This hollow upright shaft turns one steered wheel of a robot, 400 a year, in spray at its foot. Heights count in mm from the wheel bracket's top face, 221 above the floor: the bracket has a 30 mm pilot bore and six M6 x 25 screws from below through 15 mm on a 50 mm circle; a housing holds a 32 mm lip seal at 12 to 19, tapered bearings of 25 mm bore at 20 and 41, each 15 wide, and a stop slot at 29 mm radius that takes a 6 mm pin; a KM5 nut sits at 56, a 23 mm encoder ring at 64, and at 71 a reducer cup with a 23 mm pilot, four M3 screws and two 4 mm dowels on a 16 mm circle. Plugs up to 6 mm pass the middle, a 9 mm guard tube stands 84 above the shaft in an 11 mm spinning bore, and the loads are 54 N m of torque and 400 N sideways at the floor.

The side force acts 241 mm below the lower bearing: 96 N m on a 25 mm shaft with an 8 mm bore gives 64 MPa. Torque loads each dowel with 54 / 0.016 = 3.4 kN. 42CrMo4 carries both with room to spare. I turn it in one piece and grind the seats for bearings and seal.

The flange is 68 mm wide, so the stop pin at 29 mm radius still has steel round it. At 11 mm thick it takes the 10 mm of M6 thread that the screws have left.

The bearing seat is m5, since the inner rings carry the wheel's side force. A relief at 54 to 57 lets the nut's thread run out. Unlocked, that nut can work loose and the bearings lose their preload. A tab washer doesn't fit: 1.25 mm thick, it would lift the nut's top from 63 to 64.25, into the encoder ring. So I leave the thread without a slot and lock the nut with medium-strength threadlocker. Once the upper bearing is on, the thread is wiped free of grease and dried, and the preload is set before the threadlocker hardens.

The bore opens to 22 mm at the foot, so plugs find their way up. At the top it widens to 9.03 mm, 30 mm deep. The guard tube stands on that floor and leans by about 0.3 mm at most, within its 1 mm gap.

CAD program (build123d, mm):

```python
"""Steering shaft."""

import math
from build123d import *

PITCH = {2.5: 0.45, 3: 0.5, 4: 0.7, 5: 0.8, 6: 1, 8: 1.25}
TAP_DRILL = {3: 2.5, 4: 3.3, 5: 4.2, 6: 5, 8: 6.8, 12: 11, 20: 18.5}  # M12 x 1 and M20 x 1.5
B32005 = (25, 34, 47, 15)
LEAD_IN = 0.5
REAM_STOCK = 0.3
SEAT_FIT = 0.012
SPIGOT_PLAY = 0.05
X, Y, Z = Vector(1, 0, 0), Vector(0, 1, 0), Vector(0, 0, 1)
FLANGE_D, FLANGE_HEIGHT, FLANGE_PCD, FLANGE_PILOT = 68, 11, 50, 30
SEAL_SEAT, SHAFT_SHOULDER, SHAFT_THREAD, SHAFT_NOSE, SHAFT_HEIGHT, SHAFT_BORE = 32, 20, (57, 64), 23, 71, 8
SHAFT_RELIEF, SHAFT_RELIEF_D = 3, 22.8  # DIN 76
STOP_R = 29
STOP_PIN = 6
CUP_PCD = 16
CUP_DOWEL = 4
CUP_DOWEL_DEPTH = 8
TUBE_SEAT = (9.03, 30)
UNDER = (Align.CENTER, Align.CENTER, Align.MAX)


def at(point, way=Z, across=None):
    """A place at point whose z looks along way."""
    way = Vector(way).normalized()
    return Plane(point, x_dir=across or (Y if abs(way.X) > 0.5 else X - way * way.X), z_dir=way).location


def spots(points, z=0, way=Z):
    return [at((x, y, z), way) for x, y in points]


def ring_of(diameter, count, start=0):
    return [(diameter / 2 * math.cos(a), diameter / 2 * math.sin(a)) for a in (math.radians(start + 360 * i / count) for i in range(count))]


def drill(diameter, depth, places):
    """Holes that enter at places and run down their z."""
    with Locations(*places):
        Cylinder(diameter / 2, depth, align=UNDER, mode=Mode.SUBTRACT)


def tap(d, depth, places):
    """Blind tapped holes, drilled three pitches deeper."""
    drill(d, depth, places)
    drill(TAP_DRILL[d], depth + 3 * PITCH[d], places)


def dowel_holes(d, depth, places):
    """Holes reamed 1 mm deeper than depth, and drilled 1 mm deeper still."""
    drill(d, depth + 1, places)
    drill(d - REAM_STOCK, depth + 2, places)


def outline(corners, plane=Plane.XY):
    """The face within corners (x, y) or (x, y, radius)."""
    with BuildSketch(plane) as sketch:
        Polygon(*[corner[:2] for corner in corners], align=None)
        for x, y, radius in (corner for corner in corners if len(corner) > 2):
            fillet(sketch.vertices().sort_by_distance((x, y))[0], radius)
    return sketch.sketch.face()


def turn(section, mode=Mode.ADD):
    """Revolves a section of (radius, z) about z."""
    revolve(outline(section, Plane.XZ), Axis.Z, mode=mode)


def steps(*rows, inside=False):
    """One side of a turned section from rows (diameter, from z, to z), with a lead-in on every standing edge."""
    points, way = [], -1 if inside else 1
    for k, (diameter, z0, z1) in enumerate(rows):
        r = diameter / 2
        stands = [not 0 <= j < len(rows) or way * (r - rows[j][0] / 2) > LEAD_IN for j in (k - 1, k + 1)]
        points += [(r - way * LEAD_IN, z0), (r, z0 + LEAD_IN)] if stands[0] else [(r, z0)]
        points += [(r, z1 - LEAD_IN), (r - way * LEAD_IN, z1)] if stands[1] else [(r, z1)]
    return points


FLANGE_SCREWS = ring_of(FLANGE_PCD, 6)
# The nut's thread has no slot, as there is no height for a tab washer; threadlocker holds the nut
SHAFT_OUTSIDE = steps((FLANGE_PILOT - SPIGOT_PLAY, -3, 0), (FLANGE_D, 0, FLANGE_HEIGHT), (SEAL_SEAT, FLANGE_HEIGHT, SHAFT_SHOULDER), (B32005[0] + SEAT_FIT, SHAFT_SHOULDER, SHAFT_THREAD[0] - SHAFT_RELIEF),
                      (SHAFT_RELIEF_D, SHAFT_THREAD[0] - SHAFT_RELIEF, SHAFT_THREAD[0]), (B32005[0], *SHAFT_THREAD), (SHAFT_NOSE, SHAFT_THREAD[1], SHAFT_HEIGHT))
SHAFT_INSIDE = [(11, -3), (SHAFT_BORE / 2, 12), (SHAFT_BORE / 2, SHAFT_HEIGHT - TUBE_SEAT[1]), (TUBE_SEAT[0] / 2, SHAFT_HEIGHT - TUBE_SEAT[1]), *steps((TUBE_SEAT[0], 0, SHAFT_HEIGHT), inside=True)[2:]]
CUP_THREAD, STOP_PIN_DEPTH = 9, 10
CUP_SCREWS = ring_of(CUP_PCD, 2, 60) + ring_of(CUP_PCD, 2, 120)
CUP_DOWELS = ring_of(CUP_PCD, 2)

with BuildPart() as shaft:
    turn(SHAFT_OUTSIDE + SHAFT_INSIDE[::-1])
    drill(6, FLANGE_HEIGHT, spots(FLANGE_SCREWS, FLANGE_HEIGHT))
    tap(3, CUP_THREAD, spots(CUP_SCREWS, SHAFT_HEIGHT))
    dowel_holes(CUP_DOWEL, CUP_DOWEL_DEPTH, spots(CUP_DOWELS, SHAFT_HEIGHT))
    dowel_holes(STOP_PIN, STOP_PIN_DEPTH - 1, spots([(0, -STOP_R)], FLANGE_HEIGHT))  # the pin stands on the end of the reamed length; the drill comes out under the flange

result = shaft.part
```
